Owners pull a robot's mop roller out sideways to wash it, and this piece comes out with it: it closes the right end of the mop's hood and carries the roller. Positions are from the roller's axis (forward, up) and the hood's end face. The hood's end spans -21.6 to 37 forward and up to 26, with its roof's inside at 24 and its front wall's inside at 35. Under its front lies a trough, from 22.4 to 37 forward with its top at 5.6 up, which runs 2 mm out past the end face. The roller's hard core is 35 mm across and ends flush with that face. The roller turns at 200 rpm on a ball bearing of 5 mm bore, 11 mm outside and 5 mm wide, which lies from 1 to 6 mm inside the face. A spring latch with a root of 2.6 x 9 mm needs a seat at 32 to 34.6 forward, 12 to 21 up. The floor is 22 below the axis, or 20.5 with the pile pressed down. Up to 28 N comes through the bearing. It is always wet; 200,000 a year.

It must centre the roller, stay put while the roller turns, and come off by hand. PC-ABS stands the water and moulds in a two-plate tool, since everything draws along the roller's axis.

The plate is 1.9 mm thick and follows the hood's end, with a round lobe over the roller that stays 1.2 mm off the floor with the pile pressed down. A 5.02 mm stub presses into the bearing, and a 6.8 mm shoulder touches only the inner ring. With 28 N acting 2.5 mm from the shoulder, the stub sees 28 × 2.5 / 12 = 6 MPa. A 2.2 mm core hole from outside keeps it from sinking.

Round the shoulder, out to 36 mm across, the plate's inner face is sunk by 0.3 mm, which leaves a gap of 0.4 mm to the turning core and a wall of 1.6 mm. A flat face would lie 0.1 mm from the core, and the bearing's width alone may be 0.12 mm under size, so the two could rub. With the narrowest bearing the sunk face still clears the core by 0.4 - 0.12 = 0.28 mm.

Two ribs, 6 mm deep, slide in under the hood's roof, and a third stands behind its front wall. They place the cap and stop it turning with the roller. A slot of 2.68 x 9.08 mm takes the latch's root.

The model, in FreeCAD:

```python
"""End cap, drawn where it sits in the robot: x is the robot's right, y forward, and z up from the floor.
The roller's axis is at y = -89, z = 22, and the hood's end face at x = 139."""

import math

import FreeCAD as App
import Part
from FreeCAD import Vector

ROLLER_AT = (-89, 22)
HOOD_X, HOOD_Y, HOOD_TOP, TROUGH_Z = (-135, 139), (-116, -52), 48, (9, 27.6)


def rect(y0, y1, z0, z1, x):
    return Part.makePolygon([Vector(x, y0, z0), Vector(x, y1, z0), Vector(x, y1, z1), Vector(x, y0, z1), Vector(x, y0, z0)])


def disc(d, place, x0, x1):
    """A cylinder along x, from x0 to x1, about place = (y, z)."""
    return Part.makeCylinder(d / 2, abs(x1 - x0), Vector(x0, *place), Vector(x1 - x0, 0, 0))


def outline(corners, x0, x1):
    """A prism from x0 to x1 on a polygon through (y, z) or (y, z, corner radius)."""
    points = [Vector(x0, c[0], c[1]) for c in corners]
    body = Part.Face(Part.makePolygon(points + points[:1])).extrude(Vector(x1 - x0, 0, 0))
    for y, z, r in (c for c in corners if len(c) == 3):
        middle = Vector((x0 + x1) / 2, y, z)
        body = body.makeFillet(r, [e for e in body.Edges if e.CenterOfMass.distanceToPoint(middle) < 0.01])
    return body


def peg(y0, y1, z0, z1, x0, x1, lean):
    """A rectangular peg from x0 to x1, drafted to narrow toward x1."""
    inset = abs(x1 - x0) * math.tan(math.radians(lean))
    return Part.makeLoft([rect(y0, y1, z0, z1, x0), rect(y0 + inset, y1 - inset, z0 + inset, z1 - inset, x1)], True, True)


CAP_X, LATCH_Z = (HOOD_X[1] + 0.1, HOOD_X[1] + 2), (34, 43)


def cap_plate():
    y, z = ROLLER_AT
    body = outline([(-110.4, 16), (-70, 16), (-70, TROUGH_Z[1] + 0.3, 4), (HOOD_Y[1] - 0.2, TROUGH_Z[1] + 0.3),
                    (HOOD_Y[1] - 0.2, HOOD_TOP, 1.5), (-110.4, HOOD_TOP, 1.5)], *CAP_X)
    return body.fuse(disc(37.6, (y, z - 0.5), *CAP_X)).removeSplitter()


cap = cap_plate()
cap = cap.cut(disc(36, ROLLER_AT, CAP_X[0], CAP_X[0] + 0.3))  # clears the roller's turning core
cap = cap.multiFuse([
    disc(6.8, ROLLER_AT, CAP_X[0] + 0.3, CAP_X[0] - 1.1),
    disc(5.02, ROLLER_AT, CAP_X[0], CAP_X[0] - 6),
    peg(-107.3, -101, 44.2, 45.9, CAP_X[0], CAP_X[0] - 6, 1),
    peg(-65, -57.5, 44.2, 45.9, CAP_X[0], CAP_X[0] - 6, 1),
    peg(-56.1, -54.4, 28.4, 32.5, CAP_X[0], CAP_X[0] - 6, 1),
]).removeSplitter()

depth = CAP_X[1] - (CAP_X[0] - 4)
cap = cap.cut(Part.makeCone(2.2 / 2, 2.2 / 2 - depth * math.tan(math.radians(1)), depth, Vector(CAP_X[1], *ROLLER_AT), Vector(-1, 0, 0)))
latch = Part.Face(rect(-57.04, -54.36, LATCH_Z[0] - 0.04, LATCH_Z[1] + 0.04, CAP_X[0]))
cap = cap.cut(latch.extrude(Vector(CAP_X[1] - CAP_X[0], 0, 0)))

result = cap.removeSplitter()
Part.show(result)
```
